- Joins a swivelling tether knuckle to the stern of a pipe robot and leads its wires inside, gas-tight at 1 bar.
- Datum: the swivel's axis, crosswise. The flat stern lies 56 mm ahead, 110 mm wide, from 34 mm above to 40 mm below. A wire hole of 8 mm opens in its middle at axis height.
- Tether pull: 1,500 N backwards.
- Knuckle: a round bar along the tether, 38 mm in diameter, with flats 34.6 mm apart. It reaches 40 mm from the axis toward the tether and 15 mm the other way, where its heel is rounded; it must stop when level and when upright.
- Two hollow pins enter from the sides: 16 mm thick up to 22.5 mm from the middle, then 18 mm up to a flange that seats at 37.5 mm. O-rings lie at 20 and 34.5 mm. Two M3 screws hold each flange, 12.5 mm above and below the axis.
- The wires leave the right pin forwards, 27.5 mm from the middle.
- Sewage; 200 a year.

Two cheeks 20 mm thick stand 35 mm apart round the knuckle. The floor and the front wall of the gap both lie 19 mm from the axis, the knuckle's radius. The knuckle therefore comes to rest on one when level and on the other when upright, and no separate stops are needed.

The pin bores are stepped, 16 mm inside and 18 mm outside. The pins' inner O-rings, 16.5 mm over the cord, pass the edge of the wire hole without touching it. Cones of 30 degrees lead the rings into each bore.

From the right pin a 9 mm hole runs forward to a channel in the mounting face, which leads to the stern's hole. One O-ring cord round the channel seals it. Four M5 screws hold a 10 mm flange, two 10 mm above the axis and two 16 mm below. The upper ones take 1,500 × 16 / 26 / 2 = 460 N each. It is milled from 6061-T6 and anodised; the pin bore is reamed before the gap is cut, so both cheeks line up.

The part in CadQuery (millimetres):

```python
"""Tail bracket. The swivel's axis is y. The knuckle stops on the floor when level and on the front wall when upright."""

import math
import cadquery as cq

SIDES = (-1, 1)
PITCH = {2: 0.4, 2.5: 0.45, 3: 0.5, 4: 0.7, 5: 0.8, 6: 1}
CLEARANCE = {2: 2.4, 2.5: 2.9, 3: 3.4, 4: 4.5, 5: 5.5, 6: 6.6}
GROOVE = {1: (1.4, 0.75), 1.5: (2.1, 1.15), 2: (2.7, 1.5)}  # by O-ring cord: width and depth, for a squeeze of 23 to 25%
RING_LEAD_IN, RING_RAMP = {1: 0.7, 1.5: 1.1}, 30  # by cord: length of the cone that leads an O-ring into its bore, and its degrees
SEAL_LAND = 1.2  # between an opening and the groove round it
STERN = 330
TAIL_PIVOT = (386, 3)
TAIL_Y, TAIL_GAP, TAIL_FLANGE_Y, TAIL_FLANGE_T, TAIL_FLOOR, TAIL_WIRE_Y = 37.5, 17.5, 52, 10, -25, 27.5
TAIL_L = TAIL_PIVOT[0] - STERN
TAIL_SCREWS = [(s * 45.5, z) for s in SIDES for z in (-16, 10)]
KNUCKLE_R = 19
TAIL_PIN_D = 16
TAIL_PIN_BORE = 9
TAIL_NECK_D = 18
TAIL_NECK_Y = 22.5
TAIL_PIN_SCREWS = [(0, s * 12.5) for s in SIDES]


def front():
    """Workplane in (y, z) on the front face, looking aft into the bracket."""
    return cq.Workplane("YZ", origin=(-TAIL_L, 0, 0))


def tail_channel(depth, margin=0):
    """The wire channel, widened all round by margin."""
    width = 11 + 2 * margin
    return front().center(TAIL_WIRE_Y / 2, 0).slot2D(TAIL_WIRE_Y + width, width).extrude(depth)


def pin_bore():
    """Stepped bore from the middle to the right face, with a cone in each mouth that leads an O-ring in."""
    lead_in = RING_LEAD_IN[1.5]
    flare = lead_in * math.tan(math.radians(RING_RAMP))
    pin_r, neck_r = TAIL_PIN_D / 2, TAIL_NECK_D / 2
    return (
        cq.Workplane("XY")
        .polyline([
            (0, 0),
            (pin_r, 0),
            (pin_r, TAIL_NECK_Y - lead_in),
            (pin_r + flare, TAIL_NECK_Y),
            (neck_r, TAIL_NECK_Y),
            (neck_r, TAIL_Y - lead_in),
            (neck_r + flare, TAIL_Y),
            (0, TAIL_Y),
        ])
        .close()
        .revolve(360, (0, 0, 0), (0, 1, 0))
    )


height = KNUCKLE_R - TAIL_FLOOR
body = (
    cq.Workplane("XY", origin=(-TAIL_L, -TAIL_Y, TAIL_FLOOR))
    .box(TAIL_L + KNUCKLE_R, 2 * TAIL_Y, height, centered=False)
    .edges("|Y and >X and <Z").fillet(4)
    .edges("|Y and >X and >Z").fillet(15)
)
flange = (
    cq.Workplane("XY", origin=(-TAIL_L, -TAIL_FLANGE_Y, TAIL_FLOOR))
    .box(TAIL_FLANGE_T, 2 * TAIL_FLANGE_Y, height, centered=False)
)
gap = (
    cq.Workplane("XY")
    .box(2 * KNUCKLE_R, 2 * TAIL_GAP, 2 * KNUCKLE_R)
    .edges("|Z and <X").fillet(8.5)
)
bracket = body.union(flange).cut(gap)

bracket = bracket.cut(pin_bore()).cut(pin_bore().mirror("XZ"))

# Blind threads, with the tap drill's run-out under them
for s in SIDES:
    for d, depth in ((3, 6), (3 - PITCH[3], 6 + 1.6 * PITCH[3])):
        screws = (
            cq.Workplane("XZ", origin=(0, s * TAIL_Y, 0))
            .pushPoints(TAIL_PIN_SCREWS)
            .circle(d / 2)
            .extrude(s * depth)
        )
        bracket = bracket.cut(screws)

groove_w, groove_depth = GROOVE[1.5]
cord_groove = tail_channel(groove_depth, SEAL_LAND + groove_w).cut(tail_channel(groove_depth, SEAL_LAND))
wire_bore = front().center(TAIL_WIRE_Y, 0).circle(TAIL_PIN_BORE / 2).extrude(TAIL_L)
flange_screws = front().pushPoints(TAIL_SCREWS).circle(CLEARANCE[5] / 2).extrude(TAIL_FLANGE_T)

result = bracket.cut(tail_channel(14)).cut(cord_groove).cut(wire_bore).cut(flange_screws)
```
